- Carries the screw nut and lift motor of a robot's vertical shaft above the arm.
- Datum: the shaft's axis, on top of the arm's rim. The rim runs 37 to 48.7 mm each side of the middle and round the nose at 40 to 48.7 mm radius.
- The nut's flange (Ø64, six M4 on Ø56, body Ø48) sits 12 mm up. It must stay in line with a second nut in the arm below, also after refitting.
- The motor's axis is 65.8 mm behind. Its plate lies on the same face, with M4 screws 14 mm ahead and behind and 42 mm each side. M3 threads for a tension bar lie 36.8 mm behind the shaft, 42 mm each side.
- The motor's pulley, Ø32, enters from above, up to 5 mm nearer the shaft.
- The belt runs up to 3 mm above the rim; fitters pluck it in place.
- Hard landings press the nut down with 3.6 kN.
- Cover inside: 97 mm wide. 300 a year.

One deck carries both nut and motor, so the belt's pull stays within one piece. It is milled from 6061: at 300 a year no pattern pays, and the seat has to be bored anyway.

The deck is 7 mm thick on feet 5 mm high, 96 mm wide overall. Between the feet a 72 mm tunnel lets the belt through. Windows 36 mm long in both sides show its spans for plucking.

The nut's Ø48 seat and two dowel holes, 44 mm either side of the shaft, are bored in one set-up. The dowels bring the nut back into line at each refit, and four M4 screws, sunk in the deck, hold the bracket down.

The motor's opening is 42 x 38 mm, set 2 mm toward the shaft, so the Ø32 pulley can enter off centre.

In a hard landing 3.6 kN acts up to 12 mm inside the rim's edge. Spread over some 130 mm of supported edge, 7 mm thick, that is about 40 MPa on average. It is higher beside the windows, where the deck has no foot under it, and has to be tested there.

The part in build123d (millimetres):

```python
"""Nut bracket.

The brief's datum, the shaft's axis on top of the rim, lies at x = 225, y = 0, z = 281; the motor lies toward -x.
"""

import math
from typing import NamedTuple
from build123d import *

OUTER_LENGTH = 225
STROKE, OVERTRAVEL = 150, 3  # the buffers lie this far beyond each end of the stroke
CLEARANCE = {3: 3.4, 4: 4.5, 5: 5.5, 6: 6.6, 8: 9}
LEAD_IN = 0.5
SLIP = 0.02  # a pilot is this much under its bore
DOWEL = 4


def polar(radius, angle):
    return radius * math.cos(math.radians(angle)), radius * math.sin(math.radians(angle))


def bolt_circle(diameter, count, start=0.0, x=0.0):
    return [(x + u, v) for u, v in (polar(diameter / 2, start + k * 360 / count) for k in range(count))]


def both_sides(y, *xs):
    return [(x, side * y) for x in xs for side in (-1, 1)]


RIM_Z = 281
RIM_Y = 42
TRAY_WIDTH = 74
SHAFT_LENGTH = 350
SHAFT_Z = 107
TOOL_END = 44
NUT_BODY = 48
NUT_CIRCLE = 56
SCREW_NUT_LENGTH = 38
NUT_CAP_Z = 211


class Collar(NamedTuple):
    diameter: float
    height: float
    screw: int
    x: float  # of the screw, from the shaft's axis
    seat: float  # of its head, from the slit's middle


LOWER_COLLAR = Collar(36, 12, 4, 13, 8)
BUFFER_HEIGHT = 8
STOP_CAP_ROOF = 3
STOP_GIVE = 5
LOWER_COLLAR_Z = SHAFT_Z + TOOL_END
TOP_BUFFER_Z = SHAFT_Z + SHAFT_LENGTH - BUFFER_HEIGHT
LIFT_UP = NUT_CAP_Z - (LOWER_COLLAR_Z + LOWER_COLLAR.height + BUFFER_HEIGHT) - OVERTRAVEL
LIFT_DOWN = LIFT_UP - STROKE
STOP_CAP_Z = TOP_BUFFER_Z + LIFT_DOWN - OVERTRAVEL - STOP_CAP_ROOF
SCREW_NUT_Z = STOP_CAP_Z - STOP_GIVE - SCREW_NUT_LENGTH
BELT_PITCH = 3
LIFT_TEETH = (30, 40)
LIFT_BELT = 237


def centre_distance(teeth, belt):
    """Of two pulleys in a belt of that pitch length."""
    small, large = (z * BELT_PITCH / math.pi for z in teeth)
    b = belt - math.pi * (small + large) / 2
    return round((b + math.sqrt(b * b - 2 * (large - small) ** 2)) / 4, 1)


LIFT_MOTOR_X = OUTER_LENGTH - centre_distance(LIFT_TEETH, LIFT_BELT)
PLATE_SLOTS = both_sides(RIM_Y, -14, 14)
BAR_OFFSET = 29
DECK_Z, DECK_THICKNESS, BRACKET_X, BRACKET_WIDTH = SCREW_NUT_Z + 6, 7, 136, 96
BRACKET_SCREWS = both_sides(RIM_Y, LIFT_MOTOR_X) + bolt_circle(87, 4, -45, OUTER_LENGTH)[:2]
BRACKET_DOWELS = both_sides(44, OUTER_LENGTH)
BELT_WINDOW_X = (178, 214)  # in both sides, where the lift belt's spans are seen and plucked
BRACKET_COUNTERBORE, BRACKET_COUNTERBORE_DEPTH, DECK_WINDOW = 7.5, 4.5, (44, 38)
UP = (Align.CENTER, Align.CENTER, Align.MIN)
DOWN = (Align.CENTER, Align.CENTER, Align.MAX)


def top(z):
    return Plane.XY.offset(z)


def holes(face, points, diameter, depth):
    with Locations(face), Locations(*points):
        Cylinder(diameter / 2, depth, align=DOWN, mode=Mode.SUBTRACT)


def seat(face, point, diameter, depth):
    """A bore with a lead-in."""
    holes(face, [point], diameter, depth)
    with Locations(face), Locations(point):
        Cone(diameter / 2, diameter / 2 + LEAD_IN, LEAD_IN, align=DOWN, mode=Mode.SUBTRACT)


def shifted(points, x):
    return [(x + u, v) for u, v in points]


NUT_SCREWS = bolt_circle(NUT_CIRCLE, 6, 30, OUTER_LENGTH)


def bar_screws(motor_x):
    return both_sides(RIM_Y, motor_x + BAR_OFFSET)


def bracket_plan():
    with BuildSketch() as plan:
        with Locations((BRACKET_X, 0)):
            Rectangle(OUTER_LENGTH - BRACKET_X, BRACKET_WIDTH, align=(Align.MIN, Align.CENTER))
        fillet(plan.vertices().group_by(Axis.X)[0], 3)
        with Locations((OUTER_LENGTH, 0)):
            Circle(BRACKET_WIDTH / 2)
    return plan.sketch


def tunnel_plan():
    """The way of the lift belt under the deck, open at the rear."""
    with BuildSketch() as plan:
        with Locations(((OUTER_LENGTH + BRACKET_X) / 2, 0)):
            SlotCenterToCenter(OUTER_LENGTH - BRACKET_X, TRAY_WIDTH - 2)
    return plan.sketch


def deck_window_plan():
    with BuildSketch() as plan:
        with Locations((LIFT_MOTOR_X + 2, 0)):
            RectangleRounded(DECK_WINDOW[0] - 2, DECK_WINDOW[1], 14)
    return plan.sketch


height = DECK_Z - RIM_Z
with BuildPart() as bracket:
    extrude(top(RIM_Z) * bracket_plan(), height)
    extrude(top(RIM_Z) * tunnel_plan(), height - DECK_THICKNESS, mode=Mode.SUBTRACT)
    with Locations((sum(BELT_WINDOW_X) / 2, 0, RIM_Z)):
        Box(BELT_WINDOW_X[1] - BELT_WINDOW_X[0], BRACKET_WIDTH, height - DECK_THICKNESS, align=UP, mode=Mode.SUBTRACT)
    extrude(top(RIM_Z) * deck_window_plan(), height, mode=Mode.SUBTRACT)
    seat(top(DECK_Z), (OUTER_LENGTH, 0), NUT_BODY, DECK_THICKNESS)
    holes(top(DECK_Z), NUT_SCREWS, 4, DECK_THICKNESS)
    holes(top(DECK_Z), BRACKET_SCREWS, CLEARANCE[4], height)
    holes(top(DECK_Z), BRACKET_SCREWS, BRACKET_COUNTERBORE, BRACKET_COUNTERBORE_DEPTH)
    holes(top(DECK_Z), BRACKET_DOWELS, DOWEL + SLIP, height)
    holes(top(DECK_Z), shifted(PLATE_SLOTS, LIFT_MOTOR_X), 4, height)
    holes(top(DECK_Z), bar_screws(LIFT_MOTOR_X), 3, DECK_THICKNESS)

result = bracket.part
```
